Grippers bolt to this part at the end of a 120 kg robot. Heights are from the output face of the last reducer.

- Reducer: twelve M8 threads on a 100 mm circle, a recess 50 mm across and 5 deep, and a 6 mm pin hole on the same circle. Its fixed rim, 154 mm across, ends 2 mm below the output face and has a zero groove, which the pin hole faces when the joint is at zero.
- Gripper side, at 23: ISO 9409-1 with a pitch circle of 125, eleven M10 threads, a 10 H7 pin hole, an 80 H7 centring bore and a 160 h8 rim.
- Load: 1,180 N acting 250 mm in front, and 1,100 N m of twist at the peak.
- The joint's zero position must be visible from outside.
- Gripper changes and daily washing must not wear or rust it. 500 a year.

Grippers are changed often, so the threads and the centring bore must last. I turn the part from 42CrMo4 and nickel-plate it, because paint would spoil the fits.

Two screw circles have to share a narrow ring. The M8 holes stand half a pitch away from the M10 threads, so each falls between two holes of the other circle. Their heads are sunk in 14 mm counterbores, 3 mm below the gripper's face.

At about 25 kN a screw and a friction of 0.12, the joint holds 12 × 25,000 × 0.12 × 0.05 = 1,800 N m, against 1,100 at the peak. The pin only sets the angle.

A 4 mm spigot centres the part in the reducer's recess. The 160 mm rim is 8 mm thick and reaches over the reducer's fixed rim. Above it the body steps in to 145 mm, which leaves 5 mm outside the M10 threads. A small groove across the rim marks zero.

The model, in build123d:

```python
"""Tool flange. z runs toward the gripper; the reducer's output face, the brief's zero height, is at z = 192."""

import math
from collections import namedtuple
from build123d import *

HAND_LENGTH = 215
BASE = Location()
X, Y, Z = Vector(1, 0, 0), Vector(0, 1, 0), Vector(0, 0, 1)
STOCK = 2
LEAD_IN = 0.5  # chamfer on seats and shaft ends
SEAL_LEAD = 1.2  # on the radius, at 30 degrees, where an O-ring enters a bore
SEATED = 0.02  # interference of the 6 mm pin's press fit, on the diameter
SLIP = 0.03
PITCH = {3: 0.5, 4: 0.7, 5: 0.8, 6: 1, 8: 1.25, 10: 1.5, 12: 1.75, 16: 2, 20: 2.5}
CLEAR = {3: 3.4, 4: 4.5, 5: 5.5, 6: 6.6, 8: 9, 10: 11, 12: 13.5, 16: 17.5, 20: 22, 24: 26}
O_GROOVE = {2: (1.6, 2.8), 3: (2.4, 4.15)}  # by cord: depth and width, for a squeeze of a fifth
KEY_DEPTH = {4: (4, 2.5, 1.8), 5: (5, 3, 2.3), 6: (6, 3.5, 2.8), 10: (8, 5, 3.3)}  # DIN 6885 by width: height, depth in shaft, in hub
Seat = namedtuple("Seat", "at axis d high hole kind span", defaults=(0, "face", None))
Hole = namedtuple("Hole", "at along d depth pitch reamed", defaults=(0, False))


def facing(at, z, x=None):
    """A place whose z points along z."""
    z = Vector(z).normalized()
    return Location(Plane(Vector(at), x_dir=x or (Y if abs(z.X) > 0.9 else X - z * z.X), z_dir=z))


def polar(r, angle):
    return r * math.cos(math.radians(angle)), r * math.sin(math.radians(angle))


def evenly(count, start=0):
    return tuple(start + 360 * k / count for k in range(count))


def circle_of(place, r, angles, z=0):
    """Points on a pitch circle about the z of a place."""
    return [(place * Pos(*polar(r, a), z)).position for a in angles]


def rod(r, a, b):
    a, b = Vector(a), Vector(b)
    return Solid.make_cylinder(r, (b - a).length, Plane(facing(a, b - a)))


def block(x0, x1, y0, y1, z0, z1):
    return Solid.make_box(x1 - x0, y1 - y0, z1 - z0, Plane((x0, y0, z0)))


def outline(corners, place=Location()):
    """A closed outline through corners (u, v) or (u, v, radius), in the x-y plane of a place."""
    points, spans = [Vector(c[0], c[1]) for c in corners], []
    for k, p in enumerate(points):
        r = corners[k][2] if len(corners[k]) > 2 else 0
        a, b = (points[k - 1] - p).normalized(), (points[(k + 1) % len(points)] - p).normalized()
        half = math.radians(a.get_angle(b)) / 2
        spans.append((p + a * (r / math.tan(half)), p + (a + b).normalized() * (r / math.sin(half) - r), p + b * (r / math.tan(half))) if r else (p,))
    edges = []
    for span, following in zip(spans, spans[1:] + spans[:1]):
        edges += [Edge.make_three_point_arc(*span)] if len(span) > 1 else []
        edges += [Edge.make_line(span[-1], following[0])] if (span[-1] - following[0]).length > 1e-6 else []
    return Wire(edges).moved(place)


def rectangle(u0, u1, v0, v1, r=0):
    return [(u0, v0, r), (u1, v0, r), (u1, v1, r), (u0, v1, r)]


def prism(corners, place, high):
    return Solid.extrude(Face(outline(corners, place)), Plane(place).z_dir * high)


def spun(corners, place=Location()):
    """The solid of a half section (r, z), turned about the z of a place."""
    return Solid.revolve(Face(outline(corners, place * Rot(90, 0, 0))), 360, Axis(place.position, Plane(place).z_dir))


def oblong(at, axis, d, high, span=None):
    if not span:
        return rod(d / 2, at, Vector(at) + axis * high)
    half = Vector(span).length / 2 + d / 2
    return prism(rectangle(-half, half, -d / 2, d / 2, d / 2), facing(at, axis, Vector(span).normalized()), high)


def lead_in(kind):
    """How wide and how deep the chamfer of a seat is."""
    return (SEAL_LEAD, SEAL_LEAD * math.sqrt(3)) if kind == "seal" else (LEAD_IN, LEAD_IN)


def milled(seats):
    cuts = []
    for s in seats:
        r, top, (wide, deep) = s.d / 2, s.high + STOCK + 1, lead_in(s.kind)
        mouth = [(0, 0), (r, 0), (r, s.high - deep), (r + wide, s.high), (r + wide, top), (0, top)]
        cuts.append(spun(mouth, facing(s.at, s.axis)) if s.kind in ("fit", "seal") else oblong(s.at, s.axis, s.d, top, s.span))
    return cuts


def tapped(points, along, d, depth, pitch=None):
    return [Hole(Vector(p), along, d, depth, pitch or PITCH[d]) for p in points]


def plain(points, along, d, depth, reamed=False):
    return [Hole(Vector(p), along, d, depth, 0, reamed) for p in points]


def tap_drill(hole):
    return round(hole.d - hole.pitch + 0.01, 1) if hole.d <= 13 else round((hole.d - hole.pitch) * 4) / 4


def drilled(holes):
    cuts = []
    for h in holes:
        r, core, end = h.d / 2, tap_drill(h) / 2, h.depth + 3 * h.pitch
        section = [(0, -0.1), (r, -0.1), (r, h.depth), (core, h.depth), (core, end), (0, end + 0.6 * core)] if h.pitch else [(0, -0.1), (r, -0.1), (r, end), (0, end + 0.6 * r)]
        cuts.append(spun(section, facing(h.at, h.along)))
    return cuts


def tooth_gaps(gear):
    """The room round involute teeth (20 degrees), one of them on +x."""
    m, z = gear.module, gear.teeth
    pitch, base, tip, root = m * z / 2, m * z / 2 * math.cos(math.radians(20)), m * (z / 2 + 1), m * (z / 2 - 1.25)
    involute = lambda r: math.sqrt(max((r / base) ** 2 - 1, 0)) - math.acos(min(base / r, 1))
    half = lambda r: math.degrees((math.pi * m / 2 - backlash(gear)) / (2 * pitch) + involute(pitch) - involute(r))
    low, edges = max(base, root), []
    for a in evenly(z):
        at = lambda r, way, a=a: Vector(*polar(r, a + way * half(r)), gear.start)
        edges += [Edge.make_three_point_arc(at(low, way), at((low + tip) / 2, way), at(tip, way)) for way in (-1, 1)]
        edges += [Edge.make_line(at(root, way), at(low, way)) for way in (-1, 1) if low > root]
        edges += [Edge.make_line(at(tip, -1), at(tip, 1)), Edge.make_line(at(root, 1), at(root, -1, a + 360 / z))]
    rim = Wire.make_circle(tip + 1, Plane.XY.offset(gear.start))
    return Solid.extrude(Face(rim, [Wire(edges)]), Z * (gear.end - gear.start))


def backlash(gear):
    return round(0.02 * gear.module, 2)


def keyway(d, width, z0, z1):
    return block(0, d / 2 + KEY_DEPTH[width][2], -width / 2, width / 2, z0, z1)


def broken(corners, size=LEAD_IN):
    """A half section in which the corners marked with a third number are chamfered."""
    out = []
    for k, c in enumerate(corners):
        p = Vector(c[0], c[1])
        near = [p + (Vector(q[0], q[1]) - p).normalized() * size for q in (corners[k - 1], corners[(k + 1) % len(corners)])]
        out += [(round(q.X, 3), round(q.Y, 3)) for q in near] if len(c) > 2 else [c]
    return out


def groove_of(c):
    """The half section of an O-ring's groove."""
    (deep, wide), middle = O_GROOVE[c.cord], (c.bore + c.cord) / 2
    if c.way:
        return ring(middle - wide / 2, middle + wide / 2, c.z - deep / 2, c.z + deep / 2)
    rim = (c.bore - 1) / 2 + c.cord
    return ring(rim - deep, rim, c.z - wide / 2, c.z + wide / 2)


def ring(r0, r1, z0, z1):
    return [(r0, z0), (r1, z0), (r1, z1), (r0, z1)]


A6_FACE = 192
A6_BOLTS = 50
A6_ANGLES = evenly(12, 15)
A6_RECESS = 25
A6_ZERO = 90


def zero_line(r, z, way, length):
    """A half-round groove across a rim."""
    return Seat((*polar(r + 0.7, A6_ZERO), z - way * length), Z * way, 3, length, 0, "bore")


TOOL_CIRCLE, TOOL_BORE, TOOL_RIM, TOOL_SEAT = 125, 80, 160, A6_FACE + 12
TOOL_PROFILE = broken([(0, A6_FACE - 4), (A6_RECESS - SLIP / 2, A6_FACE - 4, 1), (A6_RECESS - SLIP / 2, A6_FACE), (TOOL_RIM / 2 - 0.02, A6_FACE, 1), (TOOL_RIM / 2 - 0.02, A6_FACE + 8, 1), (72.5, A6_FACE + 8), (72.5, HAND_LENGTH, 1),
                       (TOOL_BORE / 2, HAND_LENGTH, 1), (TOOL_BORE / 2, HAND_LENGTH - 10), (0, HAND_LENGTH - 10)], 1)
TOOL_SEATS = [*(Seat(p, Z, 14, HAND_LENGTH - TOOL_SEAT, 0, "bore") for p in circle_of(BASE, A6_BOLTS, A6_ANGLES, TOOL_SEAT)), zero_line(TOOL_RIM / 2, A6_FACE, -1, 8.5)]
TOOL_HOLES = [*plain(circle_of(BASE, A6_BOLTS, A6_ANGLES, HAND_LENGTH), -Z, CLEAR[8], HAND_LENGTH - A6_FACE), *tapped(circle_of(BASE, TOOL_CIRCLE / 2, evenly(12, A6_ZERO)[1:], HAND_LENGTH), -Z, 10, 14),
              *plain(circle_of(BASE, TOOL_CIRCLE / 2, [A6_ZERO], HAND_LENGTH), -Z, 10, 12, True), *plain(circle_of(BASE, A6_BOLTS, [A6_ZERO], A6_FACE), Z, 6 - SEATED, 10, True)]
profile = TOOL_PROFILE
seats = TOOL_SEATS
holes = TOOL_HOLES
gear = None
slot = None
cord = None

with BuildPart() as piece:
    with BuildSketch(Plane.XZ):
        Polygon(*profile, align=None)
    revolve(axis=Axis.Z)
    if gear:
        add(tooth_gaps(gear), mode=Mode.SUBTRACT)
    if slot:
        add(keyway(*slot), mode=Mode.SUBTRACT)
    if cord:
        add(spun(groove_of(cord)), mode=Mode.SUBTRACT)
    if seats:
        add(milled(seats), mode=Mode.SUBTRACT)
    if holes:
        add(drilled(holes), mode=Mode.SUBTRACT)

result = piece.part
```
